- This cross-frame sits under the cabin of a 2.6 kg UAV. It ties the belly keel, two frame sides and foam shell together.
- Datum: centreline and thrust line; y right, z up.
- The shell has a 3 mm wide groove. Its floor is at y = ±80.4 along the flat sides, from z = -57 to 8, and curves down to z = -87.5 at the middle.
- Frame sides are 2 mm thick, centred on y = ±67. Each has a 3.2 mm slot, open below and ending at z = -34.9.
- The keel is 3 mm thick, on the centreline, and slotted from its top at z = -70 down to z = -80.
- The hatch rests at z = 18. Between the frame sides, keep everything above z = -40 free for leads.
- A 44 x 18 mm radio is taped to the rear face, centred at z = -51.
- Landing can push 100 N up through the keel here.
- 300 a year.

The load enters at the keel and leaves through the frame sides and shell, so a flat U is enough. I laser-cut it from 3 mm plywood, which fits the shell's groove.

The outline follows the groove floor. Two arms rise outside the frame sides to the hatch line at z = 18, while the floor between the sides stops at z = -41.5. Shoulders at z = -35 fill the slots in the sides.

A 3.2 mm slot from below ends at z = -80 and crosses the keel's own slot. If the whole 100 N bears there, it acts on 3 × 3 = 9 mm², or 11 MPa, before the glue helps.

Two 48 × 22 mm windows lighten the floor. They leave a 12 mm post over the keel and a 10.5 mm band along the top, which together give the radio's tape a surface.

The model, in CadQuery:

```python
"""Rear former, lying flat: x runs right and y up from the centreline and thrust line (the brief's y and z); z runs aft from the middle of the plywood."""

import math
import cadquery as cq

HULL_ROWS = [(180, 78, -82, -47, 55), (225, 81, -86, -51, 60), (255, 83, -88, -53, 65), (305, 85, -90, -55, 92),
             (352, 86, -92, -57, 119), (400, 86, -93, -58, 135), (450, 86, -93, -58, 138), (530, 86, -93, -58, 135),
             (620, 83, -90, -56, 127), (690, 77, -81, -49, 114), (745, 70, -73, -43, 97), (790, 64, -67, -38, 84),
             (850, 56, -60, -33, 74), (950, 41, -48, -25, 60), (1050, 25, -35, -16, 46), (1150, 9, -20, -8, 28)]
SHOULDER_Z, DECK_FULL, BELLY_FULL = 8, 2.4, 3.2
HULL_WALL = 4.5
HULL_GROOVE = 0.5
SILL_Z = 18
PLY = 3
PLAY = 0.2
SIDE_T = 2
SIDE_Y = 67
SIDE_IN, SIDE_OUT = SIDE_Y - SIDE_T / 2, SIDE_Y + SIDE_T / 2
MID_FORMER_X, FORMER_LAP_Z, FORMER_FLOOR_Z = (335, 590), -35, -41.5
KEEL_LAP_Z = -80
TRAY_TAB = 20
FAR = 2000


def faired(rows, x):
    """The row at x, on curves that pass through the given rows and never overshoot them."""
    rates = [[(v - u) / (b[0] - a[0]) for u, v in zip(a, b)] for a, b in zip(rows, rows[1:])]
    slopes = [rates[0], *([2 * p * q / (p + q) if p * q > 0 else 0 for p, q in zip(a, b)] for a, b in zip(rates, rates[1:])), rates[-1]]
    k = min(max(sum(row[0] <= x for row in rows) - 1, 0), len(rows) - 2)
    step = rows[k + 1][0] - rows[k][0]
    t = (x - rows[k][0]) / step
    return [(1 + 2 * t) * (1 - t) ** 2 * a + t * (1 - t) ** 2 * step * p + t * t * (3 - 2 * t) * b + t * t * (t - 1) * step * q
            for a, b, p, q in zip(rows[k], rows[k + 1], slopes[k], slopes[k + 1])]


def arch(half, foot, rise, full, steps=12):
    """Half a superellipse from (half, foot) over to (-half, foot)."""
    turns = [math.pi * k / steps for k in range(steps + 1)]
    reach = [(abs(math.cos(t)) ** full + abs(math.sin(t)) ** full) ** (-1 / full) for t in turns]
    points = [cq.Vector(half * r * math.cos(t), foot + rise * r * math.sin(t)) for t, r in zip(turns, reach)]
    ends = [cq.Vector(0, way * rise * math.pi / steps) for way in (1, -1)]
    return cq.Edge.makeSpline(points, tangents=ends, parameters=list(range(steps + 1)), scale=False)


def section(rows, x, inset=0):
    """The outline of the fuselage's cross-section at x, lying flat."""
    _, half, keel, chine, crown = faired(rows, x)
    half -= inset
    heights = [chine + (SHOULDER_Z - chine) * k / 5 for k in range(6)]
    left, right = (cq.Edge.makeSpline([cq.Vector(side * half, z) for z in heights[::side]], parameters=list(range(6))) for side in (-1, 1))
    return cq.Wire.assembleEdges([arch(half, SHOULDER_Z, crown - inset - SHOULDER_Z, DECK_FULL), left,
                                  arch(-half, chine, keel + inset - chine, BELLY_FULL), right])


x = MID_FORMER_X[1]

profile = (
    cq.Sketch()
    .face(section(HULL_ROWS, x, HULL_WALL - HULL_GROOVE))
    .clean()
    .push([(0, SILL_Z + FAR / 2)])
    .rect(FAR, FAR, mode="s")
    .push([(0, FORMER_FLOOR_Z + FAR / 2)])
    .rect(2 * SIDE_IN + PLAY, FAR, mode="s")
    .push([(0, FORMER_LAP_Z + FAR / 2)])
    .rect(2 * SIDE_OUT + PLAY, FAR, mode="s")
    .push([(0, KEEL_LAP_Z - TRAY_TAB / 2)])
    .rect(PLY + PLAY, TRAY_TAB, mode="s")
    .reset()
    .clean()
)

windows = (
    cq.Workplane("XY")
    .pushPoints([(-30, -63), (30, -63)])
    .box(48, 22, 2 * PLY)
    .edges("|Z")
    .fillet(9)
)

former = cq.Workplane("XY").placeSketch(profile).extrude(PLY / 2, both=True).cut(windows)

result = former
```
